Two steel sleeves guide the sliding fork of a track's front wheel, and a pair of upright plates holds them on top of the track beam. With the datum midway between the sleeves, these are 45 mm across, 400 mm long and centred 50 mm to each side; the top of the beam, which is 80 mm wide but flat over only the middle 68 mm, lies 34 mm below. Bushes and wipers fill the last 37 mm of each sleeve, and their seats must not distort. The plates' middles are 278 mm apart. When the track rides onto a bank, the wheel is pushed up with 1.9 kN, as far as 353 mm ahead of the front plate. At assembly the fork's recoil springs are squeezed against the sleeves' rear ends, and push both sleeves forward with 8.1 kN together. Each robot has four plates, so 160 are made a year.

The wheel's lever multiplies the load: 1.9 x (353 + 278) / 278 = 4.3 kN pulls the front plate off the beam. The rear plate is pressed down with 2.4 kN. One shape serves both.

I choose 12 mm S235, laser-cut and welded. On the 68 mm of flat the pull is only 5.3 MPa over the plate's section. The springs' push asks more of the thickness: it acts 34 mm above the beam and bends both plates. Even with no help counted from the sleeves that tie them together, this gives 8100 x 34 / 2 / (68 x 12² / 6) = 84 MPa at each plate's foot, against a yield point of 235 MPa. The thickness also gives a stiff seat and room for a fillet weld on both faces.

The two holes are 45.4 mm, so the sleeves slide in easily and can be lined up in the jig. The plate is 170 mm wide and 69 mm high, which leaves about 12 mm of metal outside and above each hole and 11 mm below.

Being narrow along the sleeves, the plate needs only a short weld zone. It can stand 55 mm from the sleeve's end, 18 mm clear of the bush and wiper seats.

The model, in CadQuery:

```python
"""Guide plate."""

import cadquery as cq

BOX_H = 60
BEAM_Z = 220
BEAM_TOP = BEAM_Z + BOX_H / 2
PLATE = 12
ROD_X = 50
ROD_Z = 284
SLEEVE_D = 45


def cross_plate(w, low, high, rod_hole, t=PLATE):
    """A plate across both sleeves; its origin lies between them, on its front face."""
    return (
        cq.Workplane("XZ")
        .center(0, (low + high) / 2)
        .rect(w, high - low)
        .extrude(-t)
        .edges("|Y")
        .fillet(4)
        .faces("<Y")
        .workplane(origin=(0, 0, 0))
        .pushPoints([(-ROD_X, 0), (ROD_X, 0)])
        .hole(rod_hole)
    )


def make_guide_plate():
    return cross_plate(2 * ROD_X + 70, BEAM_TOP - ROD_Z, 35, SLEEVE_D + 0.4)


result = make_guide_plate()
```
